Needed: 200,000 a year of the positive DC conductor on a power module's 70 x 32 ceramic. Positions in mm from its centre.

It carries, soldered on:
- three 6 x 6 transistor chips at x = 2.3, 14.3, 30.5 and three 3.4 x 6 diodes at x = 7.8, 19.8, 25.0, all at y = -5.5;
- one 3.2 x 3.2 diode at (-28.7, 9.5).

It is fed with 35 A by three 0.5 wires from a terminal foot at (-34.3, 18).

Other copper to keep 0.7 from:
- an L with its top at y = 2.4, right end at x = -6.8, and an arm left of x = -31.6 up to y = 12;
- below y = -4.8 as far as x = -3.4;
- below y = -11.6 from x = -1.2;
- above y = -0.5 from x = -1.2;
- above y = 7.8 from x = -25.8.

Keep 0.8 from the ceramic's edge. The ceramic's back has 0.3 foil. Etching isn't available.

The feed terminal and the transistors lie at opposite ends of the ceramic, so one piece has to wind between the other conductors. A single blank from 0.3 copper foil does it without jumper wires, and matches the foil on the back.

- The chip band spans x = -2.6 to 34 and y = -10.8 to -1.3. Its 9.5 height leaves at least 1.2 above and below the 6 mm chips.
- A link 4 wide rises at its left end, and a run 3.8 wide leads left from there, between y = 3.2 and 7.
- A column 4.2 wide then climbs to y = 15 and carries the single diode with 0.5 a side.
- A lug 2.2 wide reaches left over the neighbour's arm to x = -34, close to the terminal. At 35 A the 1.8 mm of it up to the bonds makes only about 0.06 W.

Where the link joins the chip band, the neck is about 2.9 wide. Gaps to other copper are at least 0.8, and corners are rounded to 0.3.

The model, in build123d:

```python
"""DC plus track."""

from math import atan2, cos, degrees, radians, tan
from build123d import *

PLATE_T = 3
SOLDER_T, FOIL_T, CERAMIC_T = 0.4, 0.3, 0.38
CHIP_T = 0.25  # every chip, with the solder under it
FOIL_Z = PLATE_T + SOLDER_T
CERAMIC_Z = FOIL_Z + FOIL_T
TRACK_Z = CERAMIC_Z + CERAMIC_T
CHIP_Z = TRACK_Z + FOIL_T
LEDGE_Z = 5.5
DECK_Z = 13
TIP_Z = 20.5
PLAY = 0.2
PLATE_L, PLATE_W, PLATE_R = 106.5, 40, 2  # corner radius
BOW_R, BOW_ANGLE = 2500, 0.8  # an arc as long as the substrate, and the slope of the straight ends
HOUSING_Z = 0.45  # how far those ends lift the housing
SCREW_PITCH = 93
SINK_D, SINK_ANGLE = 8.4, 82
TAIL_D = 7.2
GRID = 3.81
ROW_SEATS = 19
ROW_Y, END_X = 5.5 * GRID, 39.8
PIN_T, TIP_W, POINT_W, POINT_L = 0.8, 1.15, 0.8, 1.2
SHOULDER_W, SHOULDER_Z, SHOULDER_CHAMFER = 2.1, 15.7, 0.2
STOP_W, STOP_Z = 2.9, 12  # the lid lies on this widening
BLADE_W, BARB_L = 2.5, 1
BARBS = (2.75, 9.1), (2.85, 10.6)  # width and height: the lower bites 0.05 a side, the upper 0.05 more
NECK_W, NECK_H, BEND_R = 1.7, 2.2, 0.65
FOOT_W, FOOT_FROM, FOOT_TO = 3, 1.7, 4.3
IGBT, GATE_PAD, MOAT, GATE_OFF, EMITTER_OFF = (6, 6), 1.2, 0.1, 1.7, 0.8  # the emitter bonds keep off the guard rings at the rim
FAST_DIODE, BRAKE_DIODE, RECTIFIER = (3.4, 6), (3.2, 3.2), (5, 5)
THERMISTOR = (2, 1.25, 0.8)
CERAMIC_L, CERAMIC_W, MARGIN, GAP, TRACK_R = 70, 32, 1, 0.8, 0.3
JOINT_R = 2  # round corners spare the solder under the back foil
CU_X, CU_Y = CERAMIC_L / 2 - MARGIN, CERAMIC_W / 2 - MARGIN
LEG_X, LEG_PITCH = 4.4, 12
LEGS = [(LEG_X + i * LEG_PITCH, hand) for i, hand in enumerate((1, 1, -1))]  # the gates of leg W face the end pins
IGBT_OFF, DIODE_OFF, UPPER_Y, LOWER_Y = 2.1, 3.4, -5.5, 5
PHASE_PAD, PHASE_Y = (LEG_PITCH - GAP, 9), 4
OUTPUT_PAD, OUTPUT_Y = (LEG_PITCH - GAP, 3.4), -13.3
MAINS_X, MAINS_Y, MAINS_PITCH = -26.5, -11.8, 9.4
MAINS_PAD, MAINS_XS = (MAINS_PITCH - GAP, 6.4), [MAINS_X + i * MAINS_PITCH for i in range(3)]
PLUS_OFF, PLUS_Y, MINUS_OFF = -2.9, -0.8, 1.4
BRAKE_PAD, BRAKE_PAD_X = (15.4, 7.2), -18.1
BRAKE_X, BRAKE_Y, BRAKE_DIODE_AT = -14, 11.4, (-28.7, 9.5)
SENSOR_PAD, SENSOR_X, SENSOR_Y = (3, 2), 7.5 * GRID, 14
ARM_X, ARM_Y = -31.6, 12
MAINS_END, MAINS_HIGH = MAINS_X + MAINS_PAD[0] / 2, MAINS_Y + MAINS_PAD[1] / 2
N_END, N_LOW, N_HIGH, P_END, P_HIGH = -4.4, -7.8, -4.8, -6.8, 2.4
FEED_X, LINK_X, LINK_Y = -26.6, -2, 7
BAND_X, BAND_LOW, BAND_HIGH = -2.6, -10.8, -1.3
RETURN_X, RETURN_LOW, RETURN_HIGH = 24.3, 9.3, 12.2
TRACKS = {  # lugs of the mains and DC plus tracks reach round the arms to the corner pins
    "Mains track": [(-CU_X, -CU_Y), (MAINS_END, -CU_Y), (MAINS_END, MAINS_HIGH), (ARM_X + GAP, MAINS_HIGH),
                    (ARM_X + GAP, -ARM_Y - GAP), (-CU_X, -ARM_Y - GAP)],
    "Rectifier minus track": [(-CU_X, -ARM_Y), (ARM_X, -ARM_Y), (ARM_X, N_LOW), (N_END, N_LOW), (N_END, N_HIGH), (-CU_X, N_HIGH)],
    "Rectifier plus track": [(-CU_X, N_HIGH + GAP), (P_END, N_HIGH + GAP), (P_END, P_HIGH), (ARM_X, P_HIGH),
                             (ARM_X, ARM_Y), (-CU_X, ARM_Y)],
    "DC plus track": [(ARM_X + GAP, P_HIGH + GAP), (P_END + GAP, P_HIGH + GAP), (P_END + GAP, N_HIGH + GAP),
                      (BAND_X, N_HIGH + GAP), (BAND_X, BAND_LOW), (CU_X, BAND_LOW), (CU_X, BAND_HIGH), (LINK_X, BAND_HIGH),
                      (LINK_X, LINK_Y), (FEED_X, LINK_Y), (FEED_X, CU_Y), (-CU_X, CU_Y), (-CU_X, ARM_Y + GAP),
                      (ARM_X + GAP, ARM_Y + GAP)],
    "DC minus track": [(BRAKE_PAD_X + BRAKE_PAD[0] / 2 + GAP, LINK_Y + GAP), (LINK_X, LINK_Y + GAP), (LINK_X, RETURN_LOW),
                       (CU_X, RETURN_LOW), (CU_X, RETURN_HIGH), (RETURN_X, RETURN_HIGH), (RETURN_X, CU_Y),
                       (BRAKE_PAD_X + BRAKE_PAD[0] / 2 + GAP, CU_Y)],
}
GATE_D, CHIP_D, HEAVY_D, WIRE_GAP, BOND_SQUASH = 0.3, 0.4, 0.5, 0.3, 0.03
CUT_END, HEEL, HEEL_R = 1, 1.3, 1.5  # in wire diameters: behind a bond's middle, before it, and the heel's radius
CROWN = 0.2  # radius of a loop's peak, as a part of its span
BOND_X, BOND_Y, ARM_BOND_Y, LUG_BOND_Y, W_BOND = CU_X - 1.4, CU_Y - 1.2, ARM_Y - 1.4, CU_Y - 1, (32.9, -13)
FOOT_RISE = HOUSING_Z + LEDGE_Z + PIN_T - CHIP_Z
STITCH_SPAN = 7
LOOPS = {  # the wire; then each loop's span, its rise from bond to bond, and the place and height of its peak
    "Chip wire": (CHIP_D, [(5.5, -CHIP_T, 3, 1.6)]),
    "Long chip wire": (HEAVY_D, [(9, -CHIP_T, 5, 2.4)]),
    "Stitch wire": (CHIP_D, [(STITCH_SPAN, CHIP_T, 3, 2), (6, -CHIP_T, 3.3, 1.7)]),
    "Pin wire": (HEAVY_D, [(4.2, FOOT_RISE, 2.2, 3.4)]),
    "Long pin wire": (HEAVY_D, [(6.8, FOOT_RISE, 3.8, 3.4)]),
    # Gate wires climb at nearly 60 degrees, so that they leave the chip well inside the gate pad
    "Gate wire": (GATE_D, [(5.3, FOOT_RISE - CHIP_T, 2.5, 3.4)]),
    "Upper gate wire": (GATE_D, [(12.6, FOOT_RISE - CHIP_T, 2.4, 3.2)]),
    "Long gate wire": (GATE_D, [(13.6, FOOT_RISE - CHIP_T, 2.4, 3.2)]),
}


def level(z):
    return Plane.XY.offset(z)


def down_from(z):
    return -level(z)


def seat(side, step):
    """A pin's place on the grid, its foot pointing inward."""
    x, y = (step - ROW_SEATS // 2) * GRID, step * GRID
    at, turn = {"near": ((x, -ROW_Y), 0), "far": ((x, ROW_Y), 180), "left": ((-END_X, y), -90), "right": ((END_X, y), 90)}[side]
    return Pos(*at) * Rot(Z=turn)


PINOUT = {  # what each pin is for
    "near": {"L1": 0, "L2": 3, "L3": 6, "GU+": 9, "U": 10, "GV+": 13, "V": 14},
    "right": {"W": -3, "GW+": -2, "GW-": 2, "E": 3},
    "far": {"T2": 17, "T1": 16, "GV-": 11, "GU-": 10, "DC-": 9, "GB": 6, "B": 3, "DC+": 0},
    "left": {"P1": 3, "P2": 2, "N1": -2, "N2": -3},
}
PINS = {name: seat(side, step) for side, row in PINOUT.items() for name, step in row.items()}
SCREWS = [Rot(Z=turn) * Pos(SCREW_PITCH / 2, 0) for turn in (0, 180)]
HOUSING = Pos(Z=HOUSING_Z)
MAINS = ["Mains track-1", "Mains pad-1", "Mains pad-2"]


def blade_edge():
    """Half width and height of the pin's upright, from neck to point."""
    edge = [(NECK_W, LEDGE_Z + NECK_H), (BLADE_W, LEDGE_Z + NECK_H)]
    for width, z in BARBS:
        edge += [(BLADE_W, z - BARB_L), (width, z - BARB_L / 2), (width, z), (BLADE_W, z)]
    edge += [(BLADE_W, STOP_Z), (STOP_W, STOP_Z), (STOP_W, DECK_Z), (SHOULDER_W, DECK_Z),
             (SHOULDER_W, SHOULDER_Z - SHOULDER_CHAMFER), (SHOULDER_W - 2 * SHOULDER_CHAMFER, SHOULDER_Z),
             (TIP_W, SHOULDER_Z), (TIP_W, TIP_Z - POINT_L), (POINT_W, TIP_Z)]
    return [(w / 2, z - LEDGE_Z) for w, z in edge]


def make_pin():
    with BuildPart() as pin:
        with BuildSketch(Plane.XZ):
            Polygon(*blade_edge(), *[(-x, z) for x, z in reversed(blade_edge())], align=None)
        extrude(amount=PIN_T / 2, both=True)
        with BuildLine(Plane.YZ):
            FilletPolyline((0, NECK_H), (0, PIN_T / 2), (FOOT_FROM, PIN_T / 2), radius=BEND_R + PIN_T / 2)
        with BuildSketch(level(NECK_H)):
            Rectangle(NECK_W, PIN_T)
        sweep()
        with Locations((0, FOOT_FROM)):
            Box(FOOT_W, FOOT_TO - FOOT_FROM, PIN_T, align=(Align.CENTER, Align.MIN, Align.MIN))
    return pin.part


def make_baseplate():
    slope = radians(BOW_ANGLE)
    apex = PLATE_T + BOW_R - BOW_R / cos(slope)  # where the top faces of the straight ends would meet
    with BuildPart() as plate:
        with BuildSketch(Plane.XZ):
            with BuildLine():
                ends = []
                for depth in 0, PLATE_T:
                    corners = [(x, apex - depth / cos(slope) + abs(x) * tan(slope)) for x in (-PLATE_L, 0, PLATE_L)]
                    FilletPolyline(*corners, radius=BOW_R + depth)
                    ends.append(corners[::2])
                for end in zip(*ends):
                    Line(*end)
            make_face()
        extrude(amount=PLATE_W, both=True)
        with BuildSketch(level(-PLATE_T)):
            RectangleRounded(PLATE_L, PLATE_W, PLATE_R)
        extrude(amount=3 * PLATE_T, mode=Mode.INTERSECT)
        with Locations(down_from(apex - PLATE_T + SCREW_PITCH / 2 * tan(slope) - PLAY)), Locations(*SCREWS):
            CounterSinkHole((TAIL_D + PLAY) / 2, sink_radius(-PLAY), counter_sink_angle=SINK_ANGLE)
    return plate.part


def sink_radius(z):
    """The countersink's radius so far above the baseplate's underside."""
    return SINK_D / 2 - z * tan(radians(SINK_ANGLE / 2))


def make_pad(length, width, thickness=FOIL_T, radius=TRACK_R):
    with BuildPart() as pad:
        with BuildSketch():
            RectangleRounded(length, width, radius)
        extrude(amount=thickness)
    return pad.part


def make_solder():  # as melted between the bowed baseplate and the back foil
    plate = make_baseplate()
    with BuildPart() as solder:
        with BuildSketch(down_from(FOIL_Z)):
            RectangleRounded(2 * CU_X, 2 * CU_Y, JOINT_R)
        extrude(amount=2 * SOLDER_T)
        add(plate, mode=Mode.SUBTRACT)
    return solder.part


def make_track(name):  # pads and tracks are blanked and set out by a stencil, not etched after bonding
    with BuildPart() as track:
        with BuildSketch() as shape:
            Polygon(*TRACKS[name], align=None)
            fillet(shape.vertices(), TRACK_R)
        extrude(amount=FOIL_T)
    return track.part


def make_ceramic():
    return make_pad(CERAMIC_L, CERAMIC_W, CERAMIC_T)


def make_chip(length, width, thickness=CHIP_T, gate=False):
    with BuildPart() as chip:
        with BuildSketch():
            Rectangle(length, width)
        extrude(amount=thickness)
        if gate:  # a moat parts the gate pad from the emitter metal
            with BuildSketch(level(thickness)), Locations((-GATE_OFF, 0)):
                Rectangle(GATE_PAD + 2 * MOAT, GATE_PAD + 2 * MOAT)
                Rectangle(GATE_PAD, GATE_PAD, mode=Mode.SUBTRACT)
            extrude(amount=-thickness / 5, mode=Mode.SUBTRACT)
    return chip.part


def make_wire(name):
    """A wire as the wedge bonder lays it from the spool: bond, loop, bond, cut."""
    diameter, loops = LOOPS[name]
    x, z, heel, end = 0, diameter / 2, HEEL * diameter, CUT_END * diameter
    corners, radii = [(-end, z)], []
    for span, rise, peak_at, peak in loops:
        corners += [(x + heel, z), (x + peak_at, z + peak), (x + span - heel, z + rise)]
        radii += [HEEL_R * diameter, CROWN * span, HEEL_R * diameter]
        x, z = x + span, z + rise
    with BuildPart() as wire:
        with BuildLine(Plane.XZ):
            FilletPolyline(*corners, (x + end, z), radius=radii)
        with BuildSketch(Plane.YZ.offset(-end)), Locations((0, diameter / 2)):
            Circle(diameter / 2)
        sweep()
    return wire.part


def wiring():
    """For each kind of wire: the place of every copy, and the copies that it is bonded to."""
    wires = {name: [] for name in LOOPS}

    def bond(kind, ends, start, heading, count, z=CHIP_Z + CHIP_T):
        """Parallel wires, from a first bond at start."""
        pitch = LOOPS[kind][0] + WIRE_GAP
        for i in range(count):
            wires[kind].append((Pos(*start, z - BOND_SQUASH) * Rot(Z=heading) * Pos(0, (i - (count - 1) / 2) * pitch), ends))

    def to_pin(pin, copy, count=3, kind="Pin wire", start=None, z=CHIP_Z):
        """Wires to a pin's foot, from start or else from the nearest edge of the substrate."""
        foot = (PINS[pin] * Pos(0, (FOOT_FROM + FOOT_TO) / 2)).position
        x, y = start or (max(-BOND_X, min(foot.X, BOND_X)), max(-BOND_Y, min(foot.Y, BOND_Y)))
        ends = [copy, f"Pin-{list(PINS).index(pin) + 1}"]
        bond(kind, ends, (x, y), degrees(atan2(foot.Y - y, foot.X - x)), count, z)

    for n, (x, pad) in enumerate(zip(MAINS_XS, MAINS), 1):  # rectifier
        bond("Long chip wire", [f"Rectifier diode-{n}", pad], (x + PLUS_OFF, PLUS_Y), -90, 3)
        bond("Chip wire", [f"Rectifier diode-{n + 3}", "Rectifier minus track-1"], (x + MINUS_OFF, MAINS_Y), 90, 4)
    to_pin("L1", MAINS[0], start=(-BOND_X, -LUG_BOND_Y))
    to_pin("L2", MAINS[1], kind="Long pin wire", start=(MAINS_XS[1] + PLUS_OFF, MAINS_Y))
    to_pin("L3", MAINS[2], start=(MAINS_XS[2] + PLUS_OFF, -BOND_Y))
    for n, y in (1, ARM_BOND_Y), (2, 2 * GRID):
        to_pin(f"P{n}", "Rectifier plus track-1", start=(-BOND_X, y))
        to_pin(f"N{3 - n}", "Rectifier minus track-1", start=(-BOND_X, -y))
        to_pin(f"T{n}", f"Sensor pad-{n}", 1)
    for n, (phase, (x, hand)) in enumerate(zip("UVW", LEGS), 1):  # inverter
        for chip, off, count in ("IGBT", EMITTER_OFF - IGBT_OFF, 4), ("Fast diode", DIODE_OFF, 3):
            ends = [f"Output pad-{n}", f"{chip}-{n}", f"Phase pad-{n}"]
            bond("Stitch wire", ends, (x + hand * off, UPPER_Y - STITCH_SPAN), 90, count, z=CHIP_Z)
            bond("Chip wire", [f"{chip}-{n + 3}", "DC minus track-1"], (x + hand * off, LOWER_Y), 90, count)
        for sign, k, y, to_row in ("+", n, UPPER_Y, "Upper gate wire"), ("-", n + 3, LOWER_Y, "Long gate wire"):
            kind = to_row if hand > 0 else "Gate wire"
            to_pin(f"G{phase}{sign}", f"IGBT-{k}", 1, kind, (x - hand * (IGBT_OFF + GATE_OFF), y), CHIP_Z + CHIP_T)
        to_pin(phase, f"Output pad-{n}", start=None if hand > 0 else W_BOND)
    to_pin("DC+", "DC plus track-1", start=(-BOND_X, LUG_BOND_Y))
    to_pin("DC-", "DC minus track-1")
    to_pin("E", "DC minus track-1", 1)
    bond("Chip wire", ["IGBT-7", "DC minus track-1"], (BRAKE_X, BRAKE_Y - EMITTER_OFF), 0, 4)  # brake chopper
    bond("Chip wire", ["Brake diode-1", "Brake pad-1"], BRAKE_DIODE_AT, 0, 2)
    to_pin("GB", "IGBT-7", 1, "Gate wire", (BRAKE_X, BRAKE_Y + GATE_OFF), CHIP_Z + CHIP_T)
    to_pin("B", "Brake pad-1")
    return wires


WIRES = wiring()


def pattern():
    """The copper on the ceramic: each piece and its places."""
    return {
        **{name: (make_track(name), [Pos(Z=TRACK_Z)]) for name in TRACKS},
        "Mains pad": (make_pad(*MAINS_PAD), [Pos(x, MAINS_Y, TRACK_Z) for x in MAINS_XS[1:]]),
        "Phase pad": (make_pad(*PHASE_PAD), [Pos(x, PHASE_Y, TRACK_Z) for x, _ in LEGS]),
        "Output pad": (make_pad(*OUTPUT_PAD), [Pos(x, OUTPUT_Y, TRACK_Z) for x, _ in LEGS]),
        "Brake pad": (make_pad(*BRAKE_PAD), [Pos(BRAKE_PAD_X, BRAKE_Y, TRACK_Z)]),
        "Sensor pad": (make_pad(*SENSOR_PAD), [Pos(SENSOR_X + side * GRID / 2, SENSOR_Y, TRACK_Z) for side in (-1, 1)]),
    }


def circuit():
    """Every copy that the gel covers, in its place, by the name of its piece."""
    rows = (UPPER_Y, LOWER_Y)
    igbts = [Pos(x - hand * IGBT_OFF, y, CHIP_Z) * Rot(Z=90 - 90 * hand) for y in rows for x, hand in LEGS]
    bridge = [Pos(x + off, y, CHIP_Z) for off, y in ((PLUS_OFF, PLUS_Y), (MINUS_OFF, MAINS_Y)) for x in MAINS_XS]
    pieces = {
        "Solder preform": (make_solder(), [Pos()]),
        "Back foil": (make_pad(2 * CU_X, 2 * CU_Y, radius=JOINT_R), [Pos(Z=FOIL_Z)]),
        "Ceramic": (make_ceramic(), [Pos(Z=CERAMIC_Z)]),
        **pattern(),
        "IGBT": (make_chip(*IGBT, gate=True), igbts + [Pos(BRAKE_X, BRAKE_Y, CHIP_Z) * Rot(Z=-90)]),
        "Fast diode": (make_chip(*FAST_DIODE), [Pos(x + hand * DIODE_OFF, y, CHIP_Z) for y in rows for x, hand in LEGS]),
        "Brake diode": (make_chip(*BRAKE_DIODE), [Pos(*BRAKE_DIODE_AT, CHIP_Z)]),
        "Rectifier diode": (make_chip(*RECTIFIER), bridge),
        "Thermistor": (make_chip(*THERMISTOR), [Pos(SENSOR_X, SENSOR_Y, CHIP_Z)]),
        "Pin": (make_pin(), [HOUSING * Pos(Z=LEDGE_Z) * place for place in PINS.values()]),
        **{name: (make_wire(name), [place for place, _ in WIRES[name]]) for name in LOOPS},
    }
    return {name: [place * piece for place in places] for name, (piece, places) in pieces.items()}


inside = circuit()

result = [*inside['DC plus track']][0]
```
